Design the cross shaft on which the lever of a crimping press swings by 60°, up to 1,000 times an hour, and by which a setter closes the dies with a 12 mm spanner outside the right frame plate. From the middle of the frame, two lever cheeks with 16 mm bores and 5 mm keyways lie 8.2 to 20.2 mm out on each side, two needle bearings without inner rings, for a 16 mm shaft, lie 22.5 to 34.5 mm out, and the plates end at 36 mm; on the left a plastic switch cam with a 12 mm bore sits from 38 to 48 mm, its M5 set screw 90° round from the keys. Each cheek presses on the shaft with up to 6 kN, a link passes between the cheeks as close as 9.3 mm to the axis, all these parts slide on from the ends, and 300 presses are made a year.

The needles run straight on the shaft, so it needs a hard, ground surface over a tough core: 16MnCr5, turned, case-hardened and ground to 15.99 mm.

- **Collar:** 18 mm in diameter and 16.4 mm long, it spaces the cheeks and clears the link by 0.3 mm. Undercuts beside it let the grinding wheel run out.
- **Keyways:** one under each cheek, 10 mm long and 3 mm deep, carries the spanner's torque to the lever. Their floor corners are rounded to 0.5 mm against cracks in the quench.
- **Right end:** a 12 mm square, 12 mm long, starts 2 mm outside the plate. It is cut from the 16 mm round, so bearing and cheek pass over it.
- **Left end:** an 11.9 mm seat with a flat sets the cam's angle through its screw.

Bending is 6 kN x 14.3 mm = 86 N m, roughly 260 N/mm² at the keyways.

The model, in build123d:

```python
"""Main shaft. z runs along it to the right, from the middle of the frame; the keys lie toward +x."""

from math import acos, cos, degrees, radians, sin, tan
from build123d import *

RIGHT = (1, 0, 0)
UP = (0, 0, 1)
DOWN = (0, 0, -1)
STANDS = (Align.CENTER, Align.CENTER, Align.MIN)
HANDS = (-1, 1)  # left, right


def polar(centre, radius, angle):
    return centre[0] + radius * cos(radians(angle)), centre[1] + radius * sin(radians(angle))


END_PLAY = 0.2
EDGE = 0.5
ROOT_R = 0.5  # inside corners of hardened pieces
CENTRE_D = 3
LEVER_T = 12
SHAFT_D, SHAFT_COLLAR_D, SQUARE, SQUARE_L, SHAFT_END_X = 16, 18, 12, 12, 50
JOURNAL_D = SHAFT_D - 0.01
UNDERCUT_W, UNDERCUT_DEPTH = 1, 0.2  # where the wheel runs out at a ground shoulder
KEY_W = 5
KEY_L = 10
KEY_DEPTH = 3
EYE_W = 16
LEVER_X = EYE_W / 2 + END_PLAY
KEY_X = LEVER_X + LEVER_T / 2
CAM_T = 10
CAM_X = -38
CAM_BORE = 12
CAM_FLAT = 5
SHAFT_TAIL_X = CAM_X - CAM_T - 1
SHAFT_TAIL_R = (CAM_BORE - 0.1) / 2


def rounded(corners):
    """A face through corners (x, y) or (x, y, radius)."""
    points, stops = [Vector(c[0], c[1]) for c in corners], []
    for k, corner in enumerate(corners):
        here, radius = points[k], corner[2] if len(corner) > 2 else 0
        back, on = (points[k - 1] - here).normalized(), (points[(k + 1) % len(points)] - here).normalized()
        half = radians(back.get_angle(on)) / 2
        crown = here + (back + on).normalized() * (radius / sin(half) - radius) if radius else None
        stops.append((here + back * (radius / tan(half)), crown, here + on * (radius / tan(half))))
    edges = []
    for k, (start, crown, end) in enumerate(stops):
        if (start - stops[k - 1][2]).length > 1e-6:
            edges.append(Edge.make_line(stops[k - 1][2], start))
        if crown is not None:
            edges.append(Edge.make_three_point_arc(start, crown, end))
    face = Face(Wire(edges))
    return face if face.normal_at().Z > 0 else -face


def arm(hub_r, tip_r, length, angle=0):
    """Two circles and their tangents: the hub at the origin, the tip so far out at that angle."""
    flank, tip = degrees(acos((hub_r - tip_r) / length)), polar((0, 0), length, angle)
    end = [polar(tip, tip_r, angle + a) for a in (-flank, 0, flank)]
    hub = [polar((0, 0), hub_r, angle + a) for a in (flank, 180, -flank)]
    return Face(Wire([Edge.make_three_point_arc(*end), Edge.make_line(end[2], hub[0]), Edge.make_three_point_arc(*hub), Edge.make_line(hub[2], end[0])]))


def turned(profile, mode=Mode.ADD):
    """Revolves (r, z) or (r, z, corner radius) about z."""
    revolve(Plane.XZ * rounded(profile), Axis.Z, mode=mode)


def block(x, y, z, mode=Mode.ADD):
    with Locations((sum(x) / 2, sum(y) / 2, sum(z) / 2)):
        Box(*(abs(b - a) for a, b in (x, y, z)), mode=mode)


def facing(point, way, x_way=None):
    """The place whose z runs that way."""
    return Plane(point, x_dir=x_way, z_dir=way).location


def sink(points, way, d, angle=90):
    with Locations(*[facing(p, way) for p in points]):
        Cone(d / 2, 0, d / 2 / tan(radians(angle / 2)), align=STANDS, mode=Mode.SUBTRACT)


def keyway(plane, length, width, depth):
    """Its floor lies in the plane, its length along the plane's x; the corners at the floor are rounded for the quench."""
    cutter = Solid.extrude(arm(width / 2, width / 2, length - width), (0, 0, depth))
    add(plane * Pos((width - length) / 2, 0) * cutter.fillet(ROOT_R, cutter.edges().group_by(Axis.Z)[0]), mode=Mode.SUBTRACT)


def undercuts(d, shoulder, hands=HANDS):
    """Beside the shoulders at z = +-shoulder."""
    for hand in hands:
        near, far = hand * shoulder, hand * (shoulder + UNDERCUT_W)
        turned([(d / 2 - UNDERCUT_DEPTH, near), (d, near), (d, far), (d / 2 - UNDERCUT_DEPTH, far)], Mode.SUBTRACT)


def main_shaft_blank():
    r, seat, collar, tail = JOURNAL_D / 2, SHAFT_TAIL_R, SHAFT_COLLAR_D / 2, SHAFT_TAIL_X
    with BuildPart() as shaft:
        turned([
            (0, tail), (seat - EDGE, tail), (seat, tail + EDGE), (seat, CAM_X, ROOT_R), (r - EDGE, CAM_X), (r, CAM_X + 1.5), (r, -LEVER_X), (collar, -LEVER_X),
            (collar, LEVER_X), (r, LEVER_X), (r, SHAFT_END_X - 1), (r - 1, SHAFT_END_X), (0, SHAFT_END_X),
        ])
        undercuts(JOURNAL_D, LEVER_X)
        sink([(0, 0, SHAFT_END_X)], DOWN, CENTRE_D, 60)
        sink([(0, 0, tail)], UP, CENTRE_D, 60)
    return shaft.part


blank = main_shaft_blank()
with BuildPart() as shaft:
    add(blank)
    with BuildSketch(Plane.XY.offset(SHAFT_END_X)):
        Circle(SHAFT_D)
        Rectangle(SQUARE, SQUARE, mode=Mode.SUBTRACT)  # for a 12 mm spanner
    extrude(amount=-SQUARE_L, mode=Mode.SUBTRACT)
    for hand in HANDS:
        keyway(Plane((SHAFT_D / 2 - KEY_DEPTH, 0, hand * KEY_X), UP, RIGHT), KEY_L, KEY_W, KEY_DEPTH)
    block((-CAM_BORE, CAM_BORE), (-CAM_BORE, -CAM_FLAT), (SHAFT_TAIL_X, CAM_X - 1), Mode.SUBTRACT)  # flat for the cam's screw

result = shaft.part
```
